Under each motor pod of a mini quadcopter sits a foot. It stands on the ground, keeps the motor from dropping out and covers the leads. Measure from the motor axis and the arm's underside (z = 0).

The ground is at z -15.6. The motor's can, 7 mm across, hangs to z -4.95, and its 6.2 mm rear cap to -5.45. Two leads of 0.5 mm leave the cap and turn up beside the can, on the side toward the arm's pivot, 20 mm away. From the pod they run inward in an open channel 5 mm wide in the arm; the body's hinge covers a radius of 5.7 mm about the pivot. Across the arm, two channels 2.8 mm wide reach 4.78 mm from the axis and end in ledges at z 4.3.

A hard landing pushes up with 10 N. When a propeller is pressed on, the motor is pushed down. The foot must go on by hand without tools. 800,000 a year.

It must snap on and take knocks, so I choose polypropylene, injection moulded.

Two legs 0.8 mm thick rise in the arm's channels and hook over the ledges with 0.1 mm to spare. Going in, each bends by about 0.3 mm over 4.4 mm: 1.5 x 0.8 x 0.31 / 4.4² = 1.9%. Polypropylene takes that easily, while ABS would be near its yield.

A cup 7.3 mm high surrounds the motor's end, with a bulge toward the pivot for the leads and three windows on the other sides. Four short ribs on its floor stop 0.2 mm under the rear cap. They back the motor when a propeller is pressed on, and the gap keeps the foot from straining the can in use.

Below the cup the foot tapers from 5.4 to 4.2 mm with a rounded tip. It is hollow, to keep the wall near 1.1 mm; at the tip's ring of some 10 mm2 a landing gives only 1 MPa. A strip 1.1 mm thick covers the wire channel and ends 6.1 mm from the pivot, clear of the hinge.

CAD program (build123d, mm):

```python
"""Foot."""

import functools
import math
from build123d import *

RIB = 1.1  # ribs and walls
DRAFT, LEAST_DRAFT = 1.0, 0.6
PLAY = 0.1
SIDES = (1, -1)  # the two flanks of a leg
ON_BASE = (Align.CENTER, Align.CENTER, Align.MIN)
UNDER_TOP = (Align.CENTER, Align.CENTER, Align.MAX)
FRONT_ARM_Z = 15.6
FORK_R = 5.7
ARM_L = 20
CHANNEL_W = 5.0
SLEEVE_D = 9.4
SLEEVE_H = 12.1
LIP_T = 1.05
LEG_W, LEG_R, LEG_T, BARB, LEDGE_Z = 2.4, 4.7, 0.85, 0.35, 4.3
HOOK_Z, LEG_ROOT_R = LEDGE_Z + PLAY, LEG_R - 0.05
WIRE_WAY_W, WIRE_WAY_R = 2.0, 4.4
CUP_H, CUP_D, CUP_END_D, CUP_WINDOW_W, CUP_WINDOW_Z = 7.3, 9.25, 9.0, 3.2, -2.7
FOOT_L, FOOT_D, FOOT_END_D = FRONT_ARM_Z, 5.4, 4.2
CUP_BORE, STRIP_T, STRIP_END = 7.05, 1.1, FORK_R + 0.4
END_CAP_D, MOTOR_L = 6.2, 16.5  # over the brush cap
MOTOR_Z, MOTOR_END_PLAY = SLEEVE_H - LIP_T, 0.2


def tan(angle):
    return math.tan(math.radians(angle))


def block(x0, x1, y0, y1, z0, z1):
    return Solid.make_box(abs(x1 - x0), abs(y1 - y0), abs(z1 - z0), Plane((min(x0, x1), min(y0, y1), min(z0, z1))))


@functools.cache
def foot_hollow():
    """The room for the motor's end and its leads, and the core of the foot."""
    floor = RIB - CUP_H
    with BuildPart() as hollow:
        with BuildSketch(Plane.XZ):
            Polygon((0, 0), (0, 1.4 - FOOT_L), (FOOT_END_D / 2 - RIB, 1.4 - FOOT_L), (FOOT_D / 2 - RIB, floor),
                    (CUP_BORE / 2, floor), (CUP_BORE / 2 - floor * tan(LEAST_DRAFT), 0), align=None)
        revolve(axis=Axis.Z)
        with BuildSketch():
            Rectangle(WIRE_WAY_R, WIRE_WAY_W, align=(Align.MAX, Align.CENTER))
        extrude(amount=floor, taper=LEAST_DRAFT)
    return hollow.part


def cup_rib(x, length, width, corner):
    with BuildPart() as rib:
        with BuildSketch(Plane(origin=(x, 0, 0), x_dir=(1, 0, 0), z_dir=(0, 0, -1))):
            RectangleRounded(length, width, corner)
        extrude(amount=CUP_H - 0.1, taper=1.5 * DRAFT)
        fillet(rib.edges().group_by(Axis.Z)[0], 0.6)
    return rib.part


def cup_windows():
    """Three windows, which run out through the edge of the cup's floor."""
    with BuildPart() as windows:
        with BuildSketch(Plane.XY.offset(CUP_WINDOW_Z)):
            with PolarLocations(CUP_D / 2, 3, -90, 270):
                Rectangle(4, CUP_WINDOW_W)
        extrude(amount=-CUP_H, taper=-LEAST_DRAFT)
        add(foot_hollow(), mode=Mode.SUBTRACT)
        with Locations((0, 0, RIB - CUP_H)):
            Cylinder(CUP_BORE / 2, CUP_H, align=UNDER_TOP, mode=Mode.SUBTRACT)
    return windows.part


def snap_leg():
    inner, top = LEG_R - LEG_T, HOOK_Z + 0.9
    with BuildPart() as leg:
        with BuildSketch(Plane.YZ):
            Polygon((inner, 0), (LEG_ROOT_R, 0), (LEG_R, HOOK_Z), (LEG_R + BARB, HOOK_Z), (LEG_R + BARB, HOOK_Z + 0.3), (LEG_R, top), (inner + top * tan(LEAST_DRAFT), top), align=None)
        extrude(amount=LEG_W, both=True)
        for s in SIDES:
            split(bisect_by=Plane((s * LEG_W / 2, 0, 0), z_dir=(-s, 0, -tan(LEAST_DRAFT))))
    return leg.part


with BuildPart() as foot:
    # Cup with a flat under each leg and a bulge for the leads
    Cone(CUP_END_D / 2, CUP_D / 2, CUP_H, align=UNDER_TOP)
    fillet(foot.edges().group_by(Axis.Z)[0], 0.8)
    add(cup_rib(0, CUP_WINDOW_W + 1.6, 2 * LEG_ROOT_R, 0.9))
    add(cup_rib(-(WIRE_WAY_R + 1.2) / 2, WIRE_WAY_R + 1.2, WIRE_WAY_W + 2.6, 1.6))
    # Tapered foot
    with Locations((0, 0, -CUP_H)):
        Cone(FOOT_END_D / 2, FOOT_D / 2, FOOT_L - CUP_H, align=UNDER_TOP)
    fillet(foot.edges().group_by(Axis.Z)[0], 1.5)
    add(foot_hollow(), mode=Mode.SUBTRACT)
    add(cup_windows(), mode=Mode.SUBTRACT)
    # Ribs that back the motor's rear cap when a propeller is pressed on
    with Locations((0, 0, RIB - CUP_H)):
        with PolarLocations(END_CAP_D / 2 - 0.2, 4, 45):
            Box(1.8, RIB, CUP_H - RIB + MOTOR_Z - MOTOR_L - MOTOR_END_PLAY, align=ON_BASE)
    # Snap legs
    add([snap_leg(), snap_leg().mirror(Plane.XZ)])
    # Strip that closes the arm's wire channel
    half = CHANNEL_W / 2 - 0.12
    add(block(STRIP_END - ARM_L, -SLEEVE_D / 2 - 0.1, -half, half, 0, STRIP_T))

result = foot.part
```
